Design the belt-driven slider of a robot's hand. x runs along the travel, y up, z outward from the tops of four guide blocks.

- Blocks: 44 wide, at x = ±58, y = ±55; M5 threads at 36 × 32 pitch, 7 deep.
- Belt: 5 mm pitch, 25 wide, centred at z = 44. Its tooth lands run at y = ±31.2, teeth inward. Both ends fasten to the upper run under a clamp with M5 screws at x = ±25, z = 18 and 70; the lower run passes freely.
- Neck, on z = 107: M5 screws at x = ±30 and ±85, y = ±25.5; 5 mm pins at (-57, -25.5) and (57, 25.5).
- Cable-chain bracket on y = -32: M4 threads at x = ±10, z = 100.
- End buffers: 1,420 apart; stroke 1,220.

It carries a payload of 20 kg centred 850 ahead, and up to 21 kg of the hand's own parts centred 220 ahead; belt pull peaks at 990 N. 120 a year.

The buffers leave 200 mm of length. The section is constant, so it is extruded in 6063-T6: a 154 mm wide flange on the blocks and a solid upright 63 mm thick. That is 21 kg a metre, or about 500 kg of profile a year.

The upright fills the space between the belt's runs. Its upper face lies at the tooth lands, so it has grooves 2.2 mm deep at 5 mm pitch over the whole length. A channel of 34 × 7 mm in its underside clears the lower run's teeth by 4 mm.

Block seats are milled 2 mm deep. The upper blocks lie against a shoulder and the lower ones have 3 mm of play, so only one rail sets the direction. 20 kg at 850 mm is 167 Nm, and 21 kg at 220 mm is 45 Nm. Together that is 212 Nm, or 1.8 kN over blocks 116 mm apart, shared by two rails.

The flange is 10 mm thick at the seats, so M5 × 16 screws enter the blocks by 6 mm. The chain's screws go down deep 8 mm bores from the upper face.

The part in CadQuery (millimetres):

```python
"""Slider."""

import math
import cadquery as cq


def grid(xs, ys):
    return [(x, y) for x in xs for y in ys]


def both(*values):
    return [side * v for v in values for side in (-1, 1)]


def row(count, pitch):
    return [(k - (count - 1) / 2) * pitch for k in range(count)]


def shifted(points, dx, dy):
    return [(x + dx, y + dy) for x, y in points]


PITCH = {3: 0.5, 4: 0.7, 5: 0.8, 6: 1, 8: 1.25, 10: 1.5, 12: 1.75, 16: 2, 24: 3}
TAP_DRILL = {3: 2.5, 4: 3.3, 5: 4.2, 6: 5, 8: 6.8, 10: 8.5, 12: 10.2, 16: 14, 24: 21}
CLEAR = {3: 3.4, 4: 4.5, 5: 5.5, 6: 6.6, 8: 9, 10: 11, 12: 13.5, 16: 17.5}
COUNTERBORE = {4: 8, 5: 10, 6: 11, 8: 15, 10: 18, 12: 20, 16: 26}
NECK_DOWEL = (5, 16)
SEAT = 2
GUIDE_HEIGHT, BLOCK_W, BLOCK_PITCH = 30, 44, (36, 32)
STAGE_PITCH, STAGE_TEETH, BELT_WIDTH, BELT_CORD, GROOVE_DEPTH = 5, 40, 25, 0.6, 2.2
CHAIN_END_HOLES = grid([0], both(10))  # (z, x)
BLOCK_PLAY = 3
CHAIN_SEAT = 6
WEB = 12
HAND_RAIL_Y = 55
BELT_A = 86
SLIDER_L, SLIDER_W, SLIDER_T, SLIDER_A, SLIDER_BELOW = 200, 154, 10, 149, 32
BELT_WAY = (34, 7)  # width and depth of the channel in a slider's underside, in which the belt's return run passes free
HAND_BLOCK_A = WEB + GUIDE_HEIGHT
SLIDER_LAND = (BLOCK_W / 2 - HAND_RAIL_Y + BLOCK_PLAY, HAND_RAIL_Y - BLOCK_W / 2)  # the upper blocks lie against it
HAND_BLOCKS = grid(both(58), both(HAND_RAIL_Y))
BLOCK_HOLES = grid(*(row(2, pitch) for pitch in BLOCK_PITCH))
HAND_BLOCK_HOLES = [p for block in HAND_BLOCKS for p in shifted(BLOCK_HOLES, *block)]
HAND_CHAIN_END_A = 142
CLAMP_HOLES = grid(both(26), both(25))  # (z, x)
BELT_GROOVES = grid([0], row(SLIDER_L // STAGE_PITCH + 1, STAGE_PITCH))  # (z, x), for the belt's teeth
GROOVE_L, GROOVE_W = BELT_WIDTH + 1, 3
NECK_HOLES = grid(both(30, 85), both(25.5))
NECK_DOWELS = [(-57, -25.5), (57, 25.5)]
BELT_Y = STAGE_TEETH * STAGE_PITCH / math.tau - BELT_CORD


def tapped(places, m, depth):
    """A blind thread is drilled three pitches deeper."""
    return places.cboreHole(TAP_DRILL[m], m, depth, depth + 3 * PITCH[m])


def rounded(body, corners, radius):
    """Fillets the lengthwise edges that pass through the corners (y, z)."""
    return (
        body.edges("|X")
        .filter(lambda e: any(math.dist((e.Center().y, e.Center().z), c) < 0.01 for c in corners))
        .fillet(radius)
    )


def make_slider():
    """Lies on the blocks at z = 0 and passes between the belt's two runs; the belt's two ends are clamped into its grooves."""
    half, high = SLIDER_W / 2, SLIDER_A - HAND_BLOCK_A
    belt_z, chain_z = BELT_A - HAND_BLOCK_A, HAND_CHAIN_END_A - HAND_BLOCK_A
    (inner, outer), roof = (belt_z + z for z in both(BELT_WAY[0] / 2)), BELT_WAY[1] - SLIDER_BELOW
    land_start, land_end = SLIDER_LAND

    slider = (
        cq.Workplane("YZ", origin=(-SLIDER_L / 2, 0, 0))
        .polyline([
            (-half, 0), (land_start, 0), (land_start, -SEAT), (land_end, -SEAT), (land_end, 0), (half, 0),
            (half, SLIDER_T), (BELT_Y, SLIDER_T), (BELT_Y, high), (-SLIDER_BELOW, high),
            (-SLIDER_BELOW, outer), (roof, outer), (roof, inner), (-SLIDER_BELOW, inner),
            (-SLIDER_BELOW, SLIDER_T), (-half, SLIDER_T),
        ])
        .close()
        .extrude(SLIDER_L)
    )
    slider = rounded(slider, [(half, SLIDER_T), (-half, SLIDER_T), (-SLIDER_BELOW, outer), (-SLIDER_BELOW, inner)], 1)
    slider = rounded(slider, [(BELT_Y, SLIDER_T), (-SLIDER_BELOW, SLIDER_T), (roof, outer), (roof, inner)], 2)

    flange = cq.Workplane("XY", origin=(0, 0, SLIDER_T))
    top = cq.Workplane("XY", origin=(0, 0, high))
    belt_side = cq.Workplane("ZX", origin=(0, BELT_Y, belt_z))
    chain_end = cq.Workplane("ZX", origin=(0, BELT_Y, chain_z))

    grooves = belt_side.pushPoints(BELT_GROOVES).slot2D(GROOVE_L + GROOVE_W, GROOVE_W).extrude(-GROOVE_DEPTH)
    slider = slider.cut(grooves)
    slider = slider.copyWorkplane(flange).pushPoints(HAND_BLOCK_HOLES).hole(CLEAR[5])
    slider = tapped(slider.copyWorkplane(top).pushPoints(NECK_HOLES), 5, 13)
    slider = (
        slider.copyWorkplane(top)
        .pushPoints(NECK_DOWELS)
        .cboreHole(NECK_DOWEL[0] - 0.3, NECK_DOWEL[0], NECK_DOWEL[1] / 2, NECK_DOWEL[1] / 2 + 2)
    )
    slider = (
        slider.copyWorkplane(chain_end)
        .pushPoints(CHAIN_END_HOLES)
        .cboreHole(CLEAR[4], COUNTERBORE[4], BELT_Y + SLIDER_BELOW - CHAIN_SEAT)
    )
    return tapped(slider.copyWorkplane(belt_side).pushPoints(CLAMP_HOLES), 5, 13)


result = make_slider()
```
